The last joint of a robot arm has a 50 W motor just behind its gear. This case houses the motor and carries the gear. Datum: the gear's mounting face, z toward the gear.

- Gear: 56 mm across, with a 40 mm pilot bore 3.2 mm deep and, in its face, a 42 × 1 mm O-ring that seals on the case. Four M3 screws on a 50 mm circle run from the gear to the wrist body behind the motor.
- Shaft seal 7 × 14 × 3 mm, between z = 0 and 3.
- Front bearing 8 × 16 × 5 mm, between z = −6 and −1.
- Stator 42 × 17 mm, from z = −6 back, which must shed its heat.
- End plate at z = −25, with a 42 × 1.5 mm spigot. Through its face the case of this 200 V motor is earthed.
- The wrist bends about an axis that crosses at z = −62. Round it stand two fixed bosses, 74 mm across and 51 mm apart, which the case must swing past.
- Load 6 kg; peak torque 12 N m.
- In view, near wet ink. 200 a year.

Stator, bearing, seal and gear share one axis, which makes this a turned part. Stator and bearing seats are bored in one chucking from 6061-T6, which also leads the stator's heat outward.

The outside is 56 mm, like the gear. Round the 42 mm stator that leaves a 7 mm wall, enough for four 3.4 mm through holes on the 50 mm circle. Gear, case and end plate are then clamped by the same long screws.

At the front, a 39.98 mm pilot 3 mm long centres the gear and holds the seal in its 14 mm recess. A lip 1 mm thick with a 13 mm bore parts the seal from the bearing.

The rear edge lies exactly 37 mm from the bend axis, level with the rim of the fixed bosses, and would rub. Two flats 49 mm across and 2 mm long let it pass between them with 1 mm each side. The outside is painted. The fits and both end faces are masked, so that the earth passes and the O-ring seals on bare metal.

CAD program (build123d, mm):

```python
"""Flange motor case."""

import math
from types import SimpleNamespace as Sizes
from typing import NamedTuple
from build123d import *

LEAD_IN = 0.5
PLAY = 0.03
K5 = 0.01  # the pilot is twice so much smaller than the gear's bore
PITCH = {2: 0.4, 2.5: 0.45, 3: 0.5, 4: 0.7, 5: 0.8, 6: 1}
CLEAR = {2: 2.4, 2.5: 2.9, 3: 3.4, 4: 4.5, 5: 5.5, 6: 6.6}
WRIST_MOTOR = Sizes(od=56, pcd=50, stator=42, air_gap=26, front=6, shaft=8, rotor_seat=10, nose=11, flange=2.5, spigot=1.5, pilot=2.5, flats=(49, 2),
                    brake=30, brake_long=12, encoder_long=6, brake_pcd=25, brake_screw=2, register=(13, 1), hub=10,
                    lead_r=14, lead_hole=4.5, brake_lead=(3.8, -13), signal_r=9, tail=7, flat=0.5, earth=(36.4, 3))
WRIST_STACKS = {"bend": 28, "flange": 17}  # stator lengths, of which 6 are end turns: 100 W, 50 W
FLAT14 = Sizes(od=56, flange=None, pcd=50, long=20, body=18, cup=36, hub=40, out_pcd=31.5, out_screws=(2.5, 8), bore=14, pilot=40, oring=42, seal=(7, 14, 3), shaft=6, dowel=(3, 8))
FLAT = Sizes(pilot=3, wave=(3.5, 9.5), cord=1, hub_oring=15, thread_end=13.2)  # more sizes of the gear


def polar(d, angles):
    return [(d / 2 * math.cos(math.radians(a)), d / 2 * math.sin(math.radians(a))) for a in angles]


def circle_of(d, count, phase=0):
    return polar(d, [phase + 360 * k / count for k in range(count)])


def top_at(z, x=0, y=0):
    return Plane((x, y, z), (1, 0, 0), (0, 0, 1))


def under_at(z, x=0, y=0):
    return Plane((x, y, z), (1, 0, 0), (0, 0, -1))


def oblong(w, h, r=0):
    with BuildSketch() as plan:
        RectangleRounded(w, h, r) if r else Rectangle(w, h)
    return plan.sketch


def stepped(start, *steps, edge=LEAD_IN, bore=False):
    """A turned contour [(d, z)] through steps (d, z at which it ends). Every outer corner is chamfered by edge."""
    points, way = [], -1 if bore else 1
    for k, (d, end) in enumerate(steps):
        begin = steps[k - 1][1] if k else start
        for z, near, side in ((begin, k - 1, 1), (end, k + 1, -1)):
            rise = way * (d - steps[near][0]) / 2 if 0 <= near < len(steps) else math.inf
            c = min(edge, rise / 2, (end - begin) / 3)
            points += [(d - 2 * way * c, z), (d, z + side * c)][::side] if c > 0 else [(d, z)]
    return points


def turned(outside, inside=(), mode=Mode.ADD):
    """Revolves the section between two contours about z."""
    inside = inside or [(0, outside[0][1]), (0, outside[-1][1])]
    revolve(Face(Wire.make_polygon([(d / 2, 0, z) for d, z in [*outside, *inside[::-1]]])), Axis.Z, mode=mode)


class Cut(NamedTuple):
    """A machined feature at points of a face. how: face, pocket, seat (a fit, with a lead-in), drill, ream, tap, back (a ring behind a flange,
    from size[0] to size[1] across), ramp (the way of a disc cutter behind a flange: size is its diameter and its run along x) or shape (size is a sketch).
    above: how far metal stands over the face before the cut."""
    how: str
    face: Plane
    points: list
    size: object
    depth: float = 0
    above: float = 0


def drill_depth(cut):
    return cut.depth + {"tap": 3 * PITCH.get(cut.size, 0), "ream": 1.5, "drill": 0.5}[cut.how]


def drill_size(cut):
    return {"tap": cut.size - PITCH.get(cut.size, 0), "ream": round(cut.size - 0.2, 1), "drill": cut.size}[cut.how]


def cutter(cut):
    top, low = cut.above, -cut.depth
    if cut.how == "shape":
        return Solid.extrude(cut.size.face().moved(Pos(0, 0, low)), (0, 0, top - low))
    if cut.how == "ramp":
        return Solid.extrude(Face(Wire.make_circle(cut.size[0] / 2)), (cut.size[1], 0, low))
    if cut.how == "back":
        section = [(cut.size[0], low), (cut.size[1], low), (cut.size[1], low - cut.above), (cut.size[0], low - cut.above)]
    elif cut.how in ("face", "pocket"):
        section = [(0, top), (cut.size, top), (cut.size, low), (0, low)]
    elif cut.how == "seat":
        mouth = cut.size + 2 * LEAD_IN
        section = [(0, top), (mouth, top), *([(mouth, 0)] if top else []), (cut.size, -LEAD_IN), (cut.size, low), (0, low)]
    else:
        d, floor = drill_size(cut), -drill_depth(cut)
        section = [(0, top), (cut.size, top), *([(cut.size, low), (d, low)] if d != cut.size else []), (d, floor), (0, floor - d / 2 * math.tan(math.radians(20)))]
    return Solid.revolve(Face(Wire.make_polygon([(d / 2, 0, z) for d, z in section])), 360, Axis.Z)


def machine(cuts):
    """Takes the machined features off the part that is being built."""
    tools = [tool.moved(cut.face.location * Pos(*p)) for cut in cuts for tool in [cutter(cut)] for p in cut.points]
    if tools:
        add(tools, mode=Mode.SUBTRACT, clean=False)


def wrist_motor_long(stack):
    return WRIST_MOTOR.front + stack + 2


def shaft_flat(end, d, deep, long):
    """A flat on the +x side of a shaft, from one of its end faces."""
    return Cut("shape", end, [(d / 2 - deep + 2, 0)], oblong(4, d), long)


def wrist_case_contours(axis):
    """For the axis "flange" the case ends in the pilot of its gear, with the gear's seal in it."""
    m, rear, geared = WRIST_MOTOR, -wrist_motor_long(WRIST_STACKS[axis]), axis == "flange"
    return (stepped(rear, (m.od, 0), *[(FLAT14.pilot - 2 * K5, FLAT.pilot)] * geared, edge=0.4),
            stepped(rear, (m.stator, -m.front), (16 + PLAY, -1), (13, 0), *[(FLAT14.seal[1], FLAT.pilot)] * geared, edge=0.3, bore=True))


def cheek_flats(end, long):
    """Two flats that let the rear of the case swing between the fixed bosses."""
    m = WRIST_MOTOR
    return [shaft_flat(face, m.od, (m.od - m.flats[0]) / 2, long) for face in (end, end.rotated((0, 0, 180)))]


def wrist_case_cuts(axis):
    long = wrist_motor_long(WRIST_STACKS[axis])
    return {"holes": [Cut("drill", top_at(0), circle_of(WRIST_MOTOR.pcd, 4, 45), CLEAR[3], long)],
            "flats": cheek_flats(under_at(-long), WRIST_MOTOR.flats[1]) * (axis == "flange")}


axis = "flange"
contours = wrist_case_contours(axis)
cuts = sum(wrist_case_cuts(axis).values(), [])

with BuildPart() as part:
    turned(*contours)
    machine(cuts)

result = part.part
```
